On a rolling TV stand, this part sets the height of the screen: it slides on a 60 mm brushed steel column and is fixed at any height with a small hand tool. It must hold 735 N along the column. A plastic ring lies on top of it and carries the TV's head. The ring's flange is 76 mm across; its sleeve, 64 mm outside, hangs 10.5 mm down round the column, with a 0.5 mm radius where it meets the flange. Three 6 mm holes in the sleeve, 120 degrees apart and 5.5 mm below the flange, give access to the column. The part must never rub on the column itself. It is in plain view indoors, and 3,000 are made a year.

The sleeve's holes suggest three M5 cup-point screws that pass through to the column. At 1.1 N m each presses with about 1,100 N, and with an assumed friction of 0.3 they hold 990 N, to be tested.

The collar is a closed ring, 80 mm outside, with a 64.5 mm bore that takes the sleeve with 0.5 mm of play. Its height of 11 mm covers the sleeve and leaves 3 mm of metal above and below each thread. The 7.75 mm wall gives more than nine turns.

The screws bend the ring between them, to about 125 MPa beside a thread. That leaves a soft alloy little reserve if someone overtightens, so I use aluminium 7075-T6. Chamfers of 0.5 mm clear the radius under the flange and take off the sharp edges. It is turned from thick tube, drilled and tapped in a jig, and polished.

The part in CadQuery (millimetres):

```python
"""Collar."""

import cadquery as cq

COLLAR_D = 80
COLLAR_BORE = 64.5
COLLAR_H = 11
COLLAR_CHAMFER = 0.5
SET_THREAD = 5
SET_COUNT = 3
SET_ANGLES = [360 * k / SET_COUNT for k in range(SET_COUNT)]

collar = (
    cq.Workplane("XY")
    .circle(COLLAR_D / 2)
    .circle(COLLAR_BORE / 2)
    .extrude(COLLAR_H)
    .edges("%CIRCLE")
    .chamfer(COLLAR_CHAMFER)
)

set_hole = (
    cq.Workplane("YZ")
    .center(0, COLLAR_H / 2)
    .circle(SET_THREAD / 2)  # M5 for the set screws
    .extrude(COLLAR_D)
)
for a in SET_ANGLES:
    collar = collar.cut(set_hole.rotate((0, 0, 0), (0, 0, 1), a))

result = collar
```
